The outer tube of a lift column has a window through which a fitter tensions a belt and greases two nuts a few times a year. The window needs a closure that keeps fingers out while the lift runs.

- Window: 88 mm wide, 165 high, in a flat face of a tube 163 mm wide with 8 mm corners.
- Tapped holes: four M4, 7 mm deep, at ±70 mm across and ±77.5 mm up from the window's centre.
- Another tube slides just behind the window, so nothing may reach inwards.
- People brush past the column, so edges must not cut.
- Indoors, dry; no load but a hand leaning on it.
- 60 a year.

A flat sheet is enough, since nothing may enter the window and no load falls on it. I cut it by laser from 2 mm 5052 aluminium. At 60 a year that needs no tool, and the sheet is stiff enough for a hand across an 88 mm opening.

It measures 152 × 185 mm with 5 mm corners. That overlaps the window by 32 mm at the sides, where the screws are, and by 10 mm above and below. The four holes are 5 mm for M4, so the cover goes on without fuss about the pitch. An M4 × 8 button screw leaves 6 mm in the 7 mm thread and has a low, round head.

The blank is tumbled until the rim of both faces has a 0.3 mm break, then anodised. Left square, as the laser cuts it, the edge can cut whoever brushes past. The back counts too: at each side the cover reaches 2.5 mm past the tube's flat, over the rounded corner, and its back edge lies open there.

CAD program (CadQuery, mm):

```python
"""Service cover, drawn lying flat. From the window's centre x runs across and y up; z points out of the column, with the tube's face at z = 0"""

import cadquery as cq

CLEAR = {3: 3.4, 4: 4.5, 5: 5.5, 6: 6.6, 8: 9, 10: 11}
SERVICE_COVER = (152, 185, 2)
SERVICE_SCREWS = (70, 77.5)
EDGE_BREAK = 0.3  # round the rim of both faces, which a hand meets


def corners(a, b=None):
    return [(i * a, j * (b or a)) for i, j in ((1, 1), (-1, 1), (-1, -1), (1, -1))]


width, height, t = SERVICE_COVER
cover = (
    cq.Workplane("XY")
    .box(width, height, t, centered=(True, True, False))
    .edges("|Z")
    .fillet(5)
    .faces("|Z")
    .edges()
    .chamfer(EDGE_BREAK)
    .faces(">Z")
    .workplane(origin=(0, 0, t))
    .pushPoints(corners(*SERVICE_SCREWS))
    .hole(CLEAR[4] + 0.5)
)

result = cover
```
